This is the rear upright of a tall arched cabinet: two feet 776 mm apart between centres, joined by a half circle on top. Measure x from the middle and z from the floor. At z = 140, 322, 504, 686, 1,048 and 1,410, a 28 mm cross rail runs between its legs and 22 mm side rails meet it from the front at x = ±385. Three 22 mm spacers also meet it from the front, at 45, 90 and 135 degrees on a 385 mm radius about z = 1,410. No fixing for these may show behind.

Two 28 mm diagonals reach the feet at z = 55, 26 degrees off the cross direction. A 6 mm back is screwed on from behind, and 5 mm glides go underneath. Each foot carries about 300 N, and the top cross rail may pull with 250 N. It stands in dry rooms; we need 400 a year.

A joint at the top of a leg would sit exactly where the highest rails pull, so legs and half circle are one solid 28 mm rattan pole, steamed and bent. The 388 mm radius is almost 14 times the pole's thickness, an easy bend. A foot's 300 N on the drilled section is under 1 MPa.

All holes are drilled in a jig after bending, so that they stay square to the pole. Two screws cross at each rail level. The side rail's passes 3 mm above the level and the cross rail's 3 mm below, which keeps 4 mm screws apart. Their heads are sunk 2 mm.

The spacers get blind 8 mm dowel sockets, 17 mm deep, which leave at least 8 mm of pole behind their tips. Fourteen 3 mm pilots take the back's screws. The legs end 5 mm above the floor to make room for the glides.

CAD program (CadQuery, mm):

```python
"""Rear arch."""

import cadquery as cq
from math import atan2, cos, degrees, radians, sin

POLE = 28
SLIM = 22
LEG_X = 388
DEPTH = 382  # between the centres of the arches
BASE_Z = 140
PITCH, SHELF_PITCH = 182, 362
DRAWER_LEVELS = [BASE_Z + PITCH * k for k in range(3)]
SHELF_LEVELS = [BASE_Z + 3 * PITCH + SHELF_PITCH * k for k in range(3)]
LEVELS = DRAWER_LEVELS + SHELF_LEVELS
SPRING_Z = LEVELS[-1]
SIDE_X = LEG_X - (POLE - SLIM) / 2  # side rails lie flush with the inside of the legs
SPACER_STEP = 45
SPACER_ANGLES = [SPACER_STEP * k for k in (1, 2, 3)]
SIDES = (-1, 1)
CROSS_Z = 55
CROSS_Y = 8  # from the front arch's centre back to the diagonals' front ends
CROSS_ANGLE = degrees(atan2(DEPTH - CROSS_Y, 2 * LEG_X))
GLIDE_H = 5
GLIDE_SINK = 1.5
SCREW_D, CLEAR_D, PILOT_D = 4, 4.5, 3
GLIDE_SCREW = 20
GLIDE_PILOT_D = 2
BACK_SCREW = 25
SINK = 2  # heads lie this far under the crest of a pole
STAGGER = 3  # screws that cross pass above and below the level
DOWEL_D = 8
DOWEL_IN = 16
BACK_T = 6
X, Y, Z = cq.Vector(1, 0, 0), cq.Vector(0, 1, 0), cq.Vector(0, 0, 1)


def polar(angle):
    """Direction in the plane of an arch."""
    return X * cos(radians(angle)) + Z * sin(radians(angle))


def level(angle):
    """Direction in plan."""
    return X * cos(radians(angle)) + Y * sin(radians(angle))


def bore(work, holes):
    """Each hole starts 1 mm clear of the work."""
    for at, along, d, depth, sink in holes:
        start = at - along
        work = work.cut(cq.Solid.makeCylinder(d / 2, depth + 1, start, along))
        if sink:
            head = sink / 2 + 1
            work = work.cut(cq.Solid.makeCone(head, 0, head, start, along))
        else:
            end = at + along * depth
            work = work.cut(cq.Solid.makeCone(d / 2, 0, 0.3 * d, end, along))
    return work


def through(centre, along, d=POLE):
    return (centre - along * (d / 2), along, CLEAR_D, d + 2, 2 * (SCREW_D + SINK))


def side_screws(along):
    return [(cq.Vector(s * SIDE_X, 0, z + STAGGER), along) for s in SIDES for z in LEVELS]


def end_screws(levels):
    return [(cq.Vector(s * LEG_X, 0, z - STAGGER), X * -s) for s in SIDES for z in levels]


REAR_CROSS_SCREWS = [(cq.Vector(s * LEG_X, 0, CROSS_Z), level(270 - s * (90 - CROSS_ANGLE))) for s in SIDES]
BACK_ARCH_SCREWS = [Z * SPRING_Z + polar(a) * LEG_X for a in (70, 110, 30, 150)]
BACK_ARCH_SCREWS += [cq.Vector(s * LEG_X, 0, z + PITCH / 2) for s in SIDES for z in LEVELS[:-1]]
SPACERS = [Z * SPRING_Z + polar(a) * SIDE_X for a in SPACER_ANGLES]


def arch_sockets(along):
    return [(at - along * (POLE / 2), along, DOWEL_D, DOWEL_IN + 1, 0) for at in SPACERS]


def glide_holes(x):
    depth = GLIDE_SCREW + GLIDE_SINK - GLIDE_H + 1
    return [(cq.Vector(s * x, 0, GLIDE_H), Z, GLIDE_PILOT_D, depth, 0) for s in SIDES]


REAR_ARCH_HOLES = [
    *[through(*s) for s in side_screws(Y * -1) + end_screws(LEVELS) + REAR_CROSS_SCREWS],
    *[(at + Y * (POLE / 2), Y * -1, PILOT_D, BACK_SCREW - BACK_T + 1, 0) for at in BACK_ARCH_SCREWS],
    *arch_sockets(Y),
    *glide_holes(LEG_X),
]


def arch_line(radius, foot):
    return (
        cq.Workplane("XZ")
        .moveTo(-radius, foot)
        .lineTo(-radius, SPRING_Z)
        .threePointArc((0, SPRING_Z + radius), (radius, SPRING_Z))
        .lineTo(radius, foot)
    )


# the seam of the pole is turned clear of the holes
foot_plane = cq.Plane(origin=(-LEG_X, 0, GLIDE_H), xDir=level(240), normal=Z)
arch = cq.Workplane(foot_plane).circle(POLE / 2).sweep(arch_line(LEG_X, GLIDE_H))

result = bore(arch, REAR_ARCH_HOLES)
```
